Four of these wheels turn between a sun and a ring gear in a low-play gearbox, so we need 6,000 a year.

The sun has 24 straight teeth and the ring 72, both module 1.5 with a 20° pressure angle. The wheel's axis lies 36 mm from theirs. Play at each mesh should be 0.004 mm, half of it taken from this wheel's teeth.

It runs on a needle cage, 18 x 24 x 20 mm, round an 18 mm pin, and the needles roll directly in the wheel. The carrier's cheeks stand 24 mm apart. A washer of 28 mm outside diameter, 1 mm thick, goes on each side, and 0.2 mm of end play must remain. The washers should stay centred and keep the needles in during assembly.

At peak the pin takes 6.5 kN, half from each mesh. Lubrication is by oil bath.

With 24 teeth the wheel fills the space between sun and ring: 36 mm pitch diameter, 39 mm over the tips. The small play rules the heat treatment. A quench would move the flanks by several hundredths of a millimetre, and grinding them true would take much of that off unevenly. So the wheel is turned and hobbed from 31CrMoV9 and then nitrided, which moves them far less. Hobbing errors and the swelling in nitriding are still about 0.01 mm each, more than the 0.004 mm allowed. The hob therefore leaves 0.02 to 0.03 mm on each flank, which is ground off last, with the wheel on an arbor in its finished bore. The wheels are then measured and matched in sets of four with a sun and a ring gear.

The bore is the needles' outer raceway, so it is ground to 24.01 mm while the wheel is held on its flanks, true to the teeth. About 4.1 mm of steel is left between bore and tooth roots.

Each face has a recess, 28.8 mm across and 0.6 mm deep. It centres the washer and shuts the needles in. The washers stand out 0.4 mm each, so a 23 mm wide wheel leaves the 0.2 mm of end play between the cheeks.

The part in CadQuery (millimetres):

```python
"""Output planet."""

import math
import cadquery as cq

LEAD = 1
NEEDLE_PLAY = 0.01  # on a planet's bore, G6: it is the needles' outer raceway
PRESSURE_ANGLE, ROOT_BLEND = 20, 0.38  # DIN 867; the fillet at a tooth's root, in modules
NEEDLE_OD = 24  # DIN 5405 needle cage K18x24x20: 26 kN static, against 6.5 kN at peak force
PLANET_TEETH = 24
WASHER_T = 1
PLANET_END_PLAY = 0.2
WASHER_RECESS, RECESS_PLAY = 0.6, 0.8  # each washer lies in a face of its planet, and shuts the needles in
MODULE, BACKLASH, FACE, WASHER_D = 1.5, 0.002, 24, 28

pitch_d = MODULE * PLANET_TEETH
tip_d = pitch_d + 2 * MODULE
planet_w = FACE - 2 * (WASHER_T - WASHER_RECESS) - PLANET_END_PLAY
bore, recess = NEEDLE_OD + NEEDLE_PLAY, WASHER_D + RECESS_PLAY


def polar(r, degrees):
    return r * math.cos(math.radians(degrees)), r * math.sin(math.radians(degrees))


def flank(addendum, dedendum, steps=4):
    """An involute from root to tip, as (radius, degrees from the middle of the tooth)."""
    r, across = pitch_d / 2, math.radians(PRESSURE_ANGLE)
    base = r * math.cos(across)
    half = math.pi / 2 / PLANET_TEETH - BACKLASH / (2 * r) + math.tan(across) - across
    root, tip = r - MODULE * dedendum, r + MODULE * addendum
    first, last = (math.sqrt((max(x, base) / base) ** 2 - 1) for x in (root, tip))
    rolls = [math.sqrt(first**2 + (last**2 - first**2) * k / steps) for k in range(steps + 1)]
    return root, [(base * math.hypot(1, t), math.degrees(half - t + math.atan(t))) for t in rolls]


def gear_outline(addendum=1.1, dedendum=1.25):
    """All teeth of a wheel, one of them on +x; they stand a little past the blank, whose turned rim gives the tips."""
    root, side = flank(addendum, dedendum)
    step, (start, foot), (tip, land) = 360 / PLANET_TEETH, side[0], side[-1]
    toe = foot + math.degrees(ROOT_BLEND * MODULE / root)
    pull = 4 * 0.55 / (3 * (1 + 0.55))  # how far the root fillet's handles reach towards its corner

    def blend(middle, way):
        """The fillet from a flank down to the root, as the four points of a Bezier curve."""
        top, corner, end = polar(start, middle + way * foot), polar(root, middle + way * foot), polar(root, middle + way * toe)
        handles = [tuple(a + pull * (c - a) for a, c in zip(p, corner)) for p in (top, end)]
        return [top, *handles, end]

    outline = cq.Workplane("XY").moveTo(*polar(root, -toe))
    for k in range(PLANET_TEETH):
        middle = k * step
        outline = (
            outline.bezier(blend(middle, -1)[::-1])
            .spline([polar(r, middle - a) for r, a in side])
            .threePointArc(polar(tip, middle), polar(tip, middle + land))
            .spline([polar(r, middle + a) for r, a in reversed(side)])
            .bezier(blend(middle, 1))
            .threePointArc(polar(root, middle + step / 2), polar(root, middle + step - toe))
        )
    return outline.close()


blank = (
    cq.Workplane("XY")
    .circle(tip_d / 2)
    .extrude(planet_w)
    .edges("%CIRCLE")
    .chamfer(LEAD)
    .faces(">Z")
    .workplane()
    .cboreHole(bore, recess, WASHER_RECESS)
    .faces("<Z")
    .workplane()
    .hole(recess, WASHER_RECESS)
    .edges(cq.selectors.RadiusNthSelector(0))
    .chamfer(0.3)
)

result = blank.intersect(gear_outline().extrude(planet_w))
```
